Eight posts join the chassis of a low indoor transport vehicle to its top frame, and six of them also hold its plastic covers. Each bridges the 276 mm between an 8 mm steel chassis plate and a 6 mm aluminium frame, which must come off for service and has a 6.6 mm hole over the post's centre; on one side the covers' M4 fixings sit 7 and 239 mm above the plate, and the lower one also takes up to 670 N when the bumper meets a wall. There is room for a post 20 mm square, the halls are dry, and 400 are needed a year.

The post has to be permanent at the bottom and unscrewable at the top and side. I weld it to the steel chassis, so it is mild steel too, painted with the chassis.

A square tube would be lighter, but a 2 mm wall holds fewer than three turns of an M4 thread, and the top would need a welded plug. Solid 20 mm bar takes every thread directly and only has to be sawn to 276 mm and tapped. It costs 0.87 kg a post.

The top has an M6 thread 12 mm deep. The side has two M4 threads 10 mm deep, at 7 and 239 mm. The top hole's drill point ends about 18 mm above the upper side hole, so they never meet. The bumper's push acts only 7 mm above the weld: 670 N x 7 mm is under 5 N m, which is nothing for this section.

All eight are alike, though two hold no cover, so that there is one part to stock.

The model, in FreeCAD:

```python
"""Upright."""

import FreeCAD as App
import Part
from FreeCAD import Vector

PITCH = {2.5: 0.45, 3: 0.5, 4: 0.7, 5: 0.8, 6: 1, 8: 1.25, 10: 1.5, 12: 1.75}
TAP_DRILL = {2.5: 2.05, 3: 2.5, 4: 3.3, 5: 4.2, 6: 5, 8: 6.8, 10: 8.5}
BODY_Z = 25
FRAME_TOP = 315
CHASSIS_T = 8
FRAME_T = 6
UPRIGHT = 20
COVER_SCREW_Z = (40, 272)
CHASSIS_TOP = BODY_Z + CHASSIS_T
FRAME_Z = FRAME_TOP - FRAME_T


def tapped(origin, inward, m, thread):
    depth = round(thread + 3 * PITCH[m], 1)
    core = TAP_DRILL[m] / 2
    return [
        Part.makeCylinder(m / 2, thread, origin, inward),
        Part.makeCylinder(core, depth, origin, inward),
        Part.makeCone(core, 0, 0.6 * core, origin + inward * depth, inward),
    ]


UPRIGHT_L = FRAME_Z - CHASSIS_TOP

holes = tapped(Vector(0, 0, UPRIGHT_L), Vector(0, 0, -1), 6, 12)
for z in COVER_SCREW_Z:
    holes += tapped(Vector(UPRIGHT / 2, 0, z - CHASSIS_TOP), Vector(-1, 0, 0), 4, 10)

bar = Part.makeBox(UPRIGHT, UPRIGHT, UPRIGHT_L, Vector(-UPRIGHT / 2, -UPRIGHT / 2, 0))
for hole in holes:
    bar = bar.cut(hole)

result = bar.removeSplitter()
Part.show(result)
```
